Two air cylinders carry most of the weight of a wafer grinder's head. Each pulls upward on a rod end, and this part holds that rod end out in front of the head.

- Datum: the head's upright front face, with a tapped M16 hole right through its 30 mm plate. Another casting lies flat behind the plate.
- Rod end: centre 115 mm in front of the face, bore 16 mm, ball 21 mm wide and 24 mm across its end faces. It must stay free to swivel.
- An M16 nut, 8 mm high, holds the rod end from the front.
- Load: 1,762 mm² × 0.5 MPa = 881 N, upward at the rod end's centre.
- It must be possible to tighten the part with an open spanner.
- Spray of water and slurry; no rust.
- 80 a year.

With 881 N acting 115 mm out, the root sees 101 N m, and the shape follows from that.

The stud is turned from 304 stainless, which stands the spray. Its body is 30 mm thick: 101 N m over 2,650 mm³ gives 38 MPa. The thread's 13 mm relief groove couldn't take this moment alone, at about 470 MPa. So the 30 mm shoulder must stay pressed on the head. It would tip if the preload fell below 101 N m / 15 mm = 6.8 kN, and two flats, 27 mm across, let a spanner tighten it well beyond that.

The rear end reaches 24 mm into the plate, so it stops 6 mm short of the casting behind.

In front, the body tapers to 22 mm. It bears only on the 24 mm ball and leaves the eye free to swivel. The pin is 15.96 mm for the 16 mm bore, with an M16 thread beyond it for the nut.

The model, in CadQuery:

```python
"""Balance stud. z = 0 is the head's front face, and z points forward, level out of it."""

import cadquery as cq

PILOT = 0.02
BALANCE_Y = 490
EYE_W = 21
STUD_FLATS, STUD_FLAT_ZS = 27, (30, 52)
HEAD_Y = 605


def thread_relief(d, pitch, z):
    """Lets an outside thread run out at z; the groove lies below z."""
    return (
        cq.Workplane("XY", origin=(0, 0, z - 2 * pitch))
        .circle(d / 2 + 1)
        .circle((d - 1.5 * pitch) / 2)
        .extrude(2 * pitch)
    )


length = HEAD_Y - BALANCE_Y - EYE_W / 2

# closed profile of (radius, z), revolved about z
stud = (
    cq.Workplane("XZ")
    .polyline([
        (0, -24), (7, -24), (8, -23), (8, 0), (15, 0), (15, length - 6), (11, length),
        (8 - PILOT, length), (8 - PILOT, length + EYE_W), (8, length + EYE_W),
        (8, length + EYE_W + 12), (7, length + EYE_W + 13), (0, length + EYE_W + 13),
    ])
    .close()
    .revolve(360, (0, 0, 0), (0, 1, 0))
)

for z in (0, length + EYE_W):
    stud = stud.cut(thread_relief(16, 2, z))

# spanner flats
flats = (
    cq.Workplane("XY", origin=(0, 0, STUD_FLAT_ZS[0]))
    .pushPoints([(-(STUD_FLATS + 10) / 2, 0), ((STUD_FLATS + 10) / 2, 0)])
    .rect(10, 30)
    .extrude(STUD_FLAT_ZS[1] - STUD_FLAT_ZS[0])
)

result = stud.cut(flats)
```
